A gearmotor turns a large ring by a roller chain. This sprocket sits on the driving shaft.
- Chain: 16A, pitch 25.4 mm, rollers 15.88 mm, 15.75 mm between the inner plates. The ring has 212 teeth.
- The shaft gives 466 N m at 40.6 r/min. The ring needs at least 4,000 N m and 3 r/min; the chain drive's efficiency is 96%.
- An idler wraps the chain 132° round the sprocket.
- Shaft: 45 mm across, 63 mm long from a shoulder at least 55 mm across, with a 14 × 9 × 50 mm key. A 2 mm pack of shims lies against the shoulder.
- The chain's middle plane is 58 mm from the shoulder.
- A washer 60 mm across, screwed to the shaft's end, must clamp the sprocket.
- It goes in through a 200 mm round opening.
- Two shifts a day, among scale, with weekly oiling.
- Produce 120 a year.

Speed asks for at least 16 teeth, torque for at most 23. With 19, the ring gets 466 × 212/19 × 0.96 = 4,992 N m at 3.64 r/min, and the sprocket, 164 mm over its tips, passes the opening.

The chain pulls with 466 / 0.077 = 6 kN, shared by about seven teeth. With scale in the oil they would wear quickly if soft, so the sprocket is C45 with induction-hardened teeth. It is turned, the teeth are milled, the keyway is broached and the bore is ground.

The teeth are 14.6 mm wide, which leaves 0.6 mm a side between the chain's plates. They thin by 2 mm a side toward their tips to lead the chain on.

A 75 mm hub carries the teeth out to the chain's plane and leaves 11 mm of steel over the keyway. It keeps this width down to the shims. In a 55 mm nose, to suit the smallest shoulder, the keyway would leave only 1.2 mm of steel, and 0.4 mm at its corners, which the broach could tear; the shims bear the full hub just as well. The whole is 63.3 mm long. On its shims it stands 2.3 mm beyond the shaft's end, so the washer clamps the sprocket and not the shaft.

The part in build123d (millimetres):

```python
"""Drive sprocket. z = 0 bears on the shims, 2 mm from the shaft's shoulder."""

from math import acos, atan2, cos, degrees, pi, radians, sin, tan
from build123d import *

CHANNEL_W = 200
PLATE_T = 8
FLANGE_Y = CHANNEL_W / 2
FACE_Y = FLANGE_Y + PLATE_T
RIM_T = 14.6
LEAD_IN = 1
PITCH = 25.4
CHAIN_ROLLER_D = 15.88
SPROCKET_TEETH = 19
CHAIN_Y = 71
TOOTH_SEAT, TOOTH_H, SEATING_ANGLE, FLANK_FACTOR = 8.1, 6, 130, 0.15  # between the least and the greatest tooth gap of ISO 606
RIM_Y = CHAIN_Y - RIM_T / 2
SHAFT_D = 45
SHOULDER_H = 16
KEY_W = 14
KEY_IN_HUB = 3.8
KEY_CORNER = 0.5
MOTOR_PAD_T = 17
MOTOR_PLATE_T = 20
MOTOR_PLATE_Y = FACE_Y + MOTOR_PAD_T
MOTOR_Y = MOTOR_PLATE_Y + MOTOR_PLATE_T
SPROCKET_SHIM = (45, 55, 2)
SPROCKET_L = MOTOR_Y - SHOULDER_H - SPROCKET_SHIM[2] - RIM_Y
SPROCKET_HUB_D, HUB_FILLET, TOOTH_BEVEL, TOOTH_BEVEL_H = 75, 3, 2, 10
STANDING = (Align.CENTER, Align.CENTER, Align.MIN)


def polar(radius, angle):
    return Vector(radius * cos(radians(angle)), radius * sin(radians(angle)))


def pitch_radius(teeth):
    return PITCH / 2 / sin(pi / teeth)


def tip_radius(teeth):
    return PITCH / 2 / tan(pi / teeth) + TOOTH_H


def tooth_flank(teeth):
    """Foot, top, centre and radius of the ISO 606 flank on the +Y side of the roller seat on +X."""
    seat, normal = polar(pitch_radius(teeth), 0), polar(1, 180 - (SEATING_ANGLE - 90 / teeth) / 2)
    tip, flank = tip_radius(teeth), FLANK_FACTOR * CHAIN_ROLLER_D * (teeth + 2)
    centre = seat + normal * (TOOTH_SEAT + flank)
    to_top = atan2(centre.Y, centre.X) - acos((centre.length**2 + tip**2 - flank**2) / (2 * centre.length * tip))
    return seat + normal * TOOTH_SEAT, polar(tip, degrees(to_top)), centre, flank


def tooth_outline(teeth):
    """From the root of the roller seat on +X to the next root."""
    root, step = pitch_radius(teeth) - TOOTH_SEAT, 360 / teeth
    foot, top, _, flank = tooth_flank(teeth)
    next_foot, next_top = (Vector(corner.X, -corner.Y).rotate(Axis.Z, step) for corner in (foot, top))
    with BuildLine(mode=Mode.PRIVATE) as outline:
        RadiusArc(polar(root, 0), foot, TOOTH_SEAT)
        RadiusArc(foot, top, -flank)
        RadiusArc(top, next_top, -tip_radius(teeth))
        RadiusArc(next_top, next_foot, -flank)
        RadiusArc(next_foot, polar(root, step), TOOTH_SEAT)
    return outline.wire()


def toothed_disc(teeth, first=0):
    """A sprocket about z = 0 with a roller seat at the angle first; its teeth are thinned at their tips to lead the chain on."""
    outline = tooth_outline(teeth)
    with BuildPart() as tooth:
        extrude(Face(outline.close()), RIM_T / 2, both=True)
        with BuildSketch(Plane.XZ):
            with Locations((tip_radius(teeth), RIM_T / 2)):
                Polygon((-TOOTH_BEVEL_H, 0), (TOOTH_BEVEL_H, -2 * TOOTH_BEVEL), (TOOTH_BEVEL_H, 0), align=None)
            mirror(about=Plane.XZ)
        revolve(axis=Axis.Z, mode=Mode.SUBTRACT)
    with BuildPart() as disc:
        with BuildSketch():
            RegularPolygon(pitch_radius(teeth) - TOOTH_SEAT, teeth, rotation=first)
        extrude(amount=RIM_T / 2, both=True)
    return disc.part.fuse(*(Rot(0, 0, first + 360 / teeth * number) * tooth.part for number in range(teeth)), glue=True)


def keyed_bore():
    with BuildSketch() as bore:
        Circle(SHAFT_D / 2)
        RectangleRounded(SHAFT_D / 2 + KEY_IN_HUB, KEY_W, KEY_CORNER, align=(Align.MIN, Align.CENTER))
    return bore.sketch


with BuildPart() as sprocket:
    Cylinder(SPROCKET_HUB_D / 2, SPROCKET_L, align=STANDING)  # full width down to the shims, for steel over the keyway
    with Locations((0, 0, SPROCKET_L - RIM_T / 2)):
        add(toothed_disc(SPROCKET_TEETH))
    fillet(sprocket.faces().filter_by(Plane.XY).sort_by(Axis.Z)[-2].inner_wires().edges(), HUB_FILLET)
    Hole(SHAFT_D / 2)
    chamfer(sprocket.edges(Select.LAST).filter_by(GeomType.CIRCLE), LEAD_IN)
    extrude(keyed_bore(), SPROCKET_L, mode=Mode.SUBTRACT)

result = sprocket.part
```
